Air in a 930 mm wide incubator chamber is drawn in low at the back, passes a heater and is blown out at the top, and this part, 600 a year, screens that space and carries its two fans of 0.55 kg. Taking x from the chamber's middle, z from the cabinet's underside and depth from the back wall, the fans are 66 mm deep with outlets of 266 x 52 mm at x = ±198, z = 464 and screw holes 145 mm either side of their middles; the heater, at 150 °C, lies at z = 300 and reaches 52 mm out, and a temperature probe ends 68 mm out at x = 0, z = 464. M4 studs stand on the wall at x = ±449, z = 170 and 450, the ceiling is at z = 505, a moving table comes within 85.7 mm of the wall, and surfaces meet water and 70% ethanol.

The depth is settled from both sides. The front face stands 80 mm from the wall, which leaves 5.7 mm to the table and 13 mm behind the fans.

I bend one 1 mm sheet of stainless 304 into a hat shape. Its sides carry the fans' weight, and 20 mm feet sit on the studs, so four nuts free the whole unit from the wall. It is punched on a turret press because 235 like slots suit one tool.

The front spans 876 mm between the sides. Left flat, it would sway with the fans at about 6 Hz, while the shaker runs at up to 400 rpm, or 6.7 Hz, so it could swing into the table. I fold its top and bottom edges back by 15 mm, which makes it some 60 times as stiff. Even on ends that turn freely, where a flat front would sway at 2.4 Hz, that gives 2.4 x √60, or about 19 Hz, and the sheet's own give between the folds still leaves more than 10 Hz. The upper fold passes 1 mm over the fans, which are 64 mm high, and the lower one slopes down by 3 mm to shed liquid. Both end just short of the sides, which leaves the corners free to bend.

Each slot is 34 x 5 mm, with webs of 4 and 3.5 mm between them. A fan has 7 x 6 slots, a field of 262 x 47.5 mm that lies inside its outlet. The lower grille has 18 x 8 slots. Its 24,500 mm² against 14,300 mm² at the outlets keeps the intake air slower than the outgoing air.

One column of seven of the same slots, centred between the fans, lets chamber air reach the probe, whose tip ends 11 mm behind the sheet. An open 54 mm hole there would also let fingers reach the fans' impellers, which are open underneath, and a small hand the heater about 125 mm below, which stays hot when the door is opened. The foot is left open, so liquid that gets behind runs down to the floor.

The model, in build123d:

```python
"""Baffle. x and z are the brief's; y runs back from the cabinet's front, and the back wall is at y = 625."""

from build123d import *

DEPTH = 725
LINER = 1
CLEAR = 4
WALL = 625
BAFFLE_Y, BAFFLE_HALF, BAFFLE_Z = 545, 458, (128, 498)
FOLD, FOLD_FALL = 15, 3  # the front's long edges are folded back to stiffen it, and the lower fold falls to shed liquid
BAFFLE_STUDS = [(s * 449, z) for s in (-1, 1) for z in (170, 450)]
GRILLE_SLOT, GRILLE_PITCH, FAN_X, FAN_Z = (34, 5), (38, 8.5), 198, 464
GRILLES = [(0, 172, 18, 8), (-FAN_X, FAN_Z, 7, 6), (FAN_X, FAN_Z, 7, 6), (0, FAN_Z, 1, 7)]  # x, z, columns, rows; the last serves the probe
FAN_SCREWS = [(s * FAN_X + x, FAN_Z) for s in (-1, 1) for x in (-145, 145)]
CUT = Mode.SUBTRACT


def across(axis, at):
    """A sketch plane square to an axis: X gives (y, z), Y gives (x, z), Z gives (x, y)."""
    return {"X": Plane.YZ.offset(at), "Y": Plane.XZ.offset(-at), "Z": Plane.XY.offset(at)}[axis]


def prism(sketch, axis, span, mode=Mode.ADD):
    faces = [across(axis, span[0]) * f for f in sketch.faces()]
    extrude(faces, span[1] - span[0], dir=[int(axis == a) for a in "XYZ"], mode=mode)


def rounds(d, points, axis, span, mode=Mode.ADD):
    with BuildSketch(mode=Mode.PRIVATE) as s, Locations(*points):
        Circle(d / 2)
    prism(s.sketch, axis, span, mode)


def holes(d, points, axis, span=(-1000, 1000)):
    rounds(d, points, axis, span, CUT)


def bent(path, t, axis, span):
    """Sheet of thickness t whose middle follows path."""
    with BuildLine(mode=Mode.PRIVATE) as line:
        FilletPolyline(*path, radius=1.5 * t if t < 3 else 2 * t)
    with BuildSketch(mode=Mode.PRIVATE) as s:
        for side in (Side.LEFT, Side.RIGHT):
            make_face(line.wire().offset_2d(t / 2, side=side).edges())
    prism(s.sketch, axis, span)


def slots(size, pitch, fields):
    with BuildSketch(mode=Mode.PRIVATE) as s:
        for u, v, columns, rows in fields:
            with Locations((u, v)), GridLocations(*pitch, columns, rows):
                Rectangle(*size)
    return s.sketch


with BuildPart() as p:
    t, x = LINER / 2, BAFFLE_HALF
    half = [(x - 20, BAFFLE_Y + t), (x - 20, WALL - t), (x, WALL - t)]
    low, top = BAFFLE_Z[0] + FOLD_FALL, BAFFLE_Z[1]
    front, back = BAFFLE_Y + t, BAFFLE_Y + FOLD
    bent([(-x, y) for x, y in half[::-1]] + half, LINER, "Z", (low + 3, top - 3))  # the corners are notched for the bends
    bent([(back, low + t - FOLD_FALL), (front, low + t), (front, top - t), (back, top - t)], LINER, "X", (23 - x, x - 23))
    prism(slots(GRILLE_SLOT, GRILLE_PITCH, GRILLES), "Y", (0, DEPTH), CUT)
    holes(CLEAR, FAN_SCREWS, "Y")
    holes(5, BAFFLE_STUDS, "Y")

result = p.part
```
